A robot locks a cart with pins on a sliding bar. This rod points the other way from the bar and runs in a distant guide, so that the bar can't skew.

- Bar: 20 mm square, with a 14 mm cross hole. An M5 screw and washer on the far side pull the rod in.
- Guide: a greased bronze bush, bore 12.5 mm, 14 mm long with its flange. With the bar drawn in, its flange is 172 mm from the bar's face.
- Travel: 25 mm away from the guide. The drawn-in end must have a firm stop against up to 400 N.
- A pull on the cart gives 61 N sideways at the guide. The rod should bend less than the bush's 0.5 mm of play.
- Indoors, little care; 1,000 a year.

Stiffness sets the diameter. With the bar out, the guide's middle is about 204 mm from the bar. A 12 mm rod would bend 0.9 mm under 61 N; 16 mm bends 0.3 mm. So the rod is 16 mm thick for 172 mm, then steps down to a 12 mm journal.

The step is also the stop: it meets the bush's flange when the bar is drawn in. The journal is 42 mm long, which covers 25 mm of travel and the 14 mm bush with 3 mm left over.

At the bar, a 14 mm spigot is 19.7 mm long. It ends 0.3 mm inside the far face, so the washer clamps the bar against the rod's shoulder. Its end is tapped M5.

I turn it from bright 303 bar, which machines easily and needs no coating on the running surface.

The part in CadQuery (millimetres):

```python
"""Tail rod."""

import cadquery as cq

PITCH = {3: 0.5, 4: 0.7, 5: 0.8, 6: 1, 6.35: 0.7, 8: 1.25, 10: 1.5, 12: 1, 16: 1.5, 22: 1.5}
THREAD_DEPTH = {4: 12, 5: 12, 6: 16}  # of blind holes
PIN_D = 12
BAR = 20
TAIL_SPIGOT = 14
SPIGOT_L = BAR - 0.3
TAIL_D = 16
TAIL_L = 172
TAIL_JOURNAL = 42


def tap_blind(body, face, d):
    """The core hole goes three pitches deeper than the thread."""
    return (
        body.faces(face).workplane().hole(d, THREAD_DEPTH[d])
        .faces(face).workplane().hole(d - PITCH[d], THREAD_DEPTH[d] + 3 * PITCH[d])
    )


def slide_rod(spigot, profile):
    """Its shoulder is z = 0; a screw draws the spigot into the slide bar"""
    r = spigot / 2 - 0.02
    rod = (
        cq.Workplane("XZ")
        .polyline([(0, -SPIGOT_L), (r - 0.5, -SPIGOT_L), (r, 0.5 - SPIGOT_L), (r, 0), *profile, (0, profile[-1][1])])
        .close()
        .revolve(360, (0, 0), (0, 1))
    )
    return tap_blind(rod, "<Z", 5)


r, tip = PIN_D / 2 - 0.02, TAIL_L + TAIL_JOURNAL

result = slide_rod(TAIL_SPIGOT, [(TAIL_D / 2, 0), (TAIL_D / 2, TAIL_L), (r, TAIL_L), (r, tip - 1), (r - 1, tip)])
```
